- Holds one charging contact at the rear of a robot and insulates it from the steel frame: 58.4 V, 15 A.
- Datum: a point on the supporting bracket's top face; x across, y rearward, z up.
- The contact is a copper stud along y, at x 0, z 22. Its head, 36 mm across and 8 thick, faces rearward with its back at y 24. Its stem is 14.09 mm thick and 51.4 long, and a ring terminal is clamped on the stem's free end, against copper.
- The bracket has M4 threads at (±15, 9).
- A scanner's plate stands 27 mm to one side; stay below z 70, where the scanner looks across.
- The dock's plunger pushes on the head at every docking.
- Indoors, with dust and occasional drips. 400 a year.

The block must insulate, take repeated pushes and hold a pressed stud. Acetal does all three and machines cleanly. It is sawn from bar to 44 x 54 x 50 mm, then the contact's seat is milled and reamed.

The stem goes into a 14 mm bore, 0.09 mm tight. The head sits 3 mm deep in a 36.4 mm recess, so the plunger's push goes into the block's face and not into the press fit; 5 mm of the head stays proud. Behind the recess the block is 51 mm deep. The stem therefore stands out 0.4 mm, and the terminal clamps on copper, not on plastic that would creep.

Two 4.5 mm holes run down through the full height to the bracket's threads. They pass the bore with almost 6 mm of plastic between.

CAD program (build123d, mm):

```python
"""Contact block."""

from build123d import *

CHARGE_Z = 130
FRAME_T = 4
SHELF_Z = 100
SHELF_TOP = SHELF_Z + FRAME_T
NOSE_FOOT = SHELF_TOP + FRAME_T
BLOCK = (44, 54, 50)
CLEAR = {3: 3.4, 4: 4.5, 5: 5.5, 6: 6.6, 8: 9}
ON = (Align.CENTER, Align.CENTER, Align.MIN)


def two(a, b=0):
    return [(-a, b), (a, b)]


BLOCK_HOLES = two(15, 9)


def holes(plane, spots, d, depth=13):
    with Locations(plane), Locations(*spots):
        Hole(d / 2, depth)


CONTACT_D = 36
CONTACT_STEM = 14
CONTACT_SINK = 3

with BuildPart() as block:
    Box(*BLOCK, align=ON)
    with Locations(Plane((0, BLOCK[1] / 2, CHARGE_Z - NOSE_FOOT), (1, 0, 0), (0, 1, 0))):
        CounterBoreHole(CONTACT_STEM / 2, CONTACT_D / 2 + 0.2, CONTACT_SINK)
    holes(Plane.XY, BLOCK_HOLES, CLEAR[4], BLOCK[2])

result = block.part
```
